One row of a 96-well plate has to be held at 10 to 65 °C from below. Please design the piece that fits round its wells; laboratories may exchange it for another plate format.

Datum: the row's centre line and the heater plate's top. The heater plate reaches from x=-11.4 to 4.4 and is 88 mm long, with M3 threads at x=-6.2, y=±36. Two fixed pegs, 3 mm across and 3 mm high, stand at x=-7, y=±52.

The twelve wells are 9 mm apart and 7.6 mm across. Their conical ends are 2.3 mm high and finish 2.76 mm above the heater plate. The next row is the same, at x=-9. Allow for ribs between the rows, 4.5 mm thick, from 7.5 mm up; the plate's solid underside begins at 18.76 mm. Its skirt leaves 9 mm on the +x side and 123 mm lengthwise. Spills and ethanol occur. Volume: 2,000 a year.

Heat should reach each well from all round and from below, so the block is aluminium with twelve close pockets. Its section is constant: a sawn 6063-T6 extrusion, 110 mm long, then drilled.

The pockets are 7.9 mm wide, 0.15 mm clear of the wells. A common 118° drill point matches their cones, and the floor at 2.7 mm lies just under their tips. Above 7 mm, slots 4.76 mm wide open each pocket to both sides and let the ribs in.

The upright part is 9 mm wide, so it passes the next row's wells by 0.7 mm. It is 17 mm high, 1.8 mm short of the plate's underside. At its foot a sloping toe runs under the next row. It widens the contact with the heater plate to 16 mm, and it takes the screws between the wells.

The 3.2 mm peg holes absorb growth at 65 °C: 104 x 0.000023 x 45 = 0.11 mm.

The model, in CadQuery:

```python
"""Row block."""

from math import radians, tan
import cadquery as cq

CLEAR, SEAT_D = {3: 3.4, 4: 4.5}, 6.4  # clearance holes for M3 and M4, and the counterbore for M3


def grid(xs, ys):
    return [(x, y) for x in xs for y in ys]


PITCH = 9
WELLS = 12
WELL_Y = [PITCH * (k - (WELLS - 1) / 2) for k in range(WELLS)]
BLOCK_PEGS = grid((-7,), (-52, 52))
PEG_HOLE = 3.2
BLOCK_W, BLOCK_L, BLOCK_H, BLOCK_TOE, BLOCK_SCREWS, BLOCK_SEAT, POCKET_FLOOR = 9, 110, 17, 11.5, grid((-6.2,), (-36, 36)), 1.5, 2.7
ROW_POCKET = 7.9
ROW_GAP = 4.763
ROW_GAP_Z = 7


def turned(*profile):
    """A round body from its corners (radius, z)."""
    return cq.Workplane("XZ").polyline(profile).close().revolve(360, (0, 0), (0, 1))


BLOCK_SECTION = [(BLOCK_W / 2, 0), (BLOCK_W / 2, BLOCK_H), (-BLOCK_W / 2, BLOCK_H), (-BLOCK_W / 2, 4.5), (-BLOCK_TOE, 1.5), (-BLOCK_TOE, 0)]


def make_block(pocket):
    cone = pocket / 2 / tan(radians(59))
    well = turned((0, POCKET_FLOOR), (pocket / 2, POCKET_FLOOR + cone), (pocket / 2, BLOCK_H), (0, BLOCK_H)).val()
    return (
        cq.Workplane("XZ")
        .polyline(BLOCK_SECTION)
        .close()
        .extrude(BLOCK_L / 2, both=True)
        .copyWorkplane(cq.Workplane("XY"))
        .pushPoints(grid((0,), WELL_Y))
        .eachpoint(lambda loc: well.moved(loc), combine="cut")
        .copyWorkplane(cq.Workplane("XY", origin=(0, 0, BLOCK_H)))
        .pushPoints(BLOCK_SCREWS)
        .cboreHole(CLEAR[3], SEAT_D, BLOCK_H - BLOCK_SEAT)
        .pushPoints(BLOCK_PEGS)
        .hole(PEG_HOLE)
    )


gaps = (
    cq.Workplane("XY", origin=(0, 0, ROW_GAP_Z))
    .pushPoints(grid((0,), WELL_Y))
    .box(2 * BLOCK_W, ROW_GAP, BLOCK_H, centered=(True, True, False))
)

result = make_block(ROW_POCKET).cut(gaps)
```
